- Colours the right arm of a robot figurine yellow and covers the sharp sheet edge at its tip.
- Datum: the centre of the round body, seen from the front, x right, y up.
- Arm: flat steel ear, 1 mm thick, with corners at (14, 15.5), (21, 10.2), (29.5, 0), (32, 0), (32, -10.5) and (8, -19.4).
- The body, 42 mm across, stands up from the ear's front face.
- A rubber bush of 3.3 mm sits in the ear at (23, -6). The hand turns in it.
- Behind the ear, a wire ring round the same point turns with the hand and reaches 2.3 mm out.
- The steel may show below y = -14.
- Fingers rub the tip whenever the hand is posed.
- Indoors, 20 a year.

Fingers would soon lift a film that stopped at the arm's tip, so this one goes round it. It is 0.15 mm yellow polyester tape, cut flat by laser and folded by hand.

The fold wraps the ear's edge from y = 0 to -10.5 with an inside radius of 0.5 mm, half the sheet's thickness. A 4 mm flap then sticks to the back, with 42 mm² of adhesive. It ends at x = 28, while the turning wire ring reaches only x = 25.3.

On the front the outline follows the ear, except for one corner that stands out 1.7 mm at the top, at (23.2, 10.2). The inner edge is an arc of 21.1 mm radius, 0.1 mm from the body, so the film lies flat without climbing its wall. The bush gets a 3.5 mm hole, which keeps the film's edge off the rubber. The lower end is cut straight at y = -14.

CAD program (FreeCAD, mm):

```python
"""Right arm tape."""

from math import cos, radians, sin
import FreeCAD as App
import Part
from FreeCAD import Vector

TAPE = 0.15  # yellow insulating tape; polyester, as a laser can't cut PVC
CAN_D = 42
FLANGE_T = 1  # under the tape
EAR_ROOT = (14, 15.5)
EAR_ARMPIT = (8, -19.4)
RIGHT_EAR = [EAR_ROOT, (21, 10.2), (29.5, 0), (32, 0), (32, -10.5), EAR_ARMPIT]
LEFT_EAR = [(-EAR_ROOT[0], EAR_ROOT[1]), (-22.5, 11.3), (-29, 1), (-29, -7), (-28, -12), (-EAR_ARMPIT[0], EAR_ARMPIT[1])]
WRIST_HOLE = 3
WRIST_AT = {"right": (23, -6), "left": (-25.4, -9.6)}
WRIST_BUSH_D = WRIST_HOLE + 0.3
ARM_TAPE_BOTTOM = -14
ARM_FLAP = 4  # folded round the ear's tip onto its back
ARM_TAPE_CORNER = (23.2, 10.2)  # stands out past the right ear
TAPE_GAP = 0.1  # tape to body and bush
ARM_TAPES = {"right": [*RIGHT_EAR[:2], ARM_TAPE_CORNER, *RIGHT_EAR[2:]][::-1], "left": LEFT_EAR}
EAR_TIPS = {"right": RIGHT_EAR[3:5], "left": LEFT_EAR[2:4]}


def polar(r, angle):
    return r * cos(radians(angle)), r * sin(radians(angle))


def turned(v, angle):
    return App.Rotation(Vector(0, 0, 1), angle).multVec(v)


def strip_section(thickness, start, angle, moves):
    """Edge view of bent sheet. The moves follow its middle: a length, or (angle to the left, inside radius)."""
    at, ahead = Vector(*start), Vector(*polar(1, angle))
    faces = []
    for move in moves:
        left = turned(ahead, 90)
        a, b = at + left * (thickness / 2), at - left * (thickness / 2)
        if isinstance(move, tuple):
            turn, radius = move
            centre = at + left * ((radius + thickness / 2) * (1 if turn > 0 else -1))
            arc_a, arc_b = [[centre + turned(p - centre, turn * k / 2) for k in range(3)] for p in (a, b)]
            wire = Part.Wire([
                Part.makeLine(a, b),
                Part.Arc(*arc_b).toShape(),
                Part.makeLine(arc_b[2], arc_a[2]),
                Part.Arc(*arc_a).toShape(),
            ])
            at, ahead = centre + turned(at - centre, turn), turned(ahead, turn)
        else:
            wire = Part.makePolygon([a, b, b + ahead * move, a + ahead * move, a])
            at = at + ahead * move
        faces.append(Part.Face(wire))
    return faces


def flat_arm_tape(side):
    points = [Vector(x, y, 0) for x, y in ARM_TAPES[side]]
    sheet = Part.Face(Part.makePolygon(points + points[:1])).extrude(Vector(0, 0, TAPE))
    body = Part.makeCylinder(CAN_D / 2 + TAPE_GAP, TAPE)
    below = Part.makeBox(2 * CAN_D, CAN_D, TAPE, Vector(-CAN_D, ARM_TAPE_BOTTOM - CAN_D, 0))
    bush = Part.makeCylinder(WRIST_BUSH_D / 2 + TAPE_GAP, TAPE, Vector(*WRIST_AT[side], 0))
    return sheet.cut(body).cut(below).cut(bush)


side = "right"

(x, y0), (_, y1) = EAR_TIPS[side]
fold = strip_section(TAPE, (x, TAPE / 2), 0 if x > 0 else 180, [(-180 if x > 0 else 180, FLANGE_T / 2), ARM_FLAP])
upright = App.Placement(Vector(0, y0, 0), App.Rotation(Vector(1, 0, 0), 90))
tape = flat_arm_tape(side).multiFuse(
    [face.transformed(upright.toMatrix()).extrude(Vector(0, y1 - y0, 0)) for face in fold]
)

result = tape.removeSplitter()
Part.show(result)
```
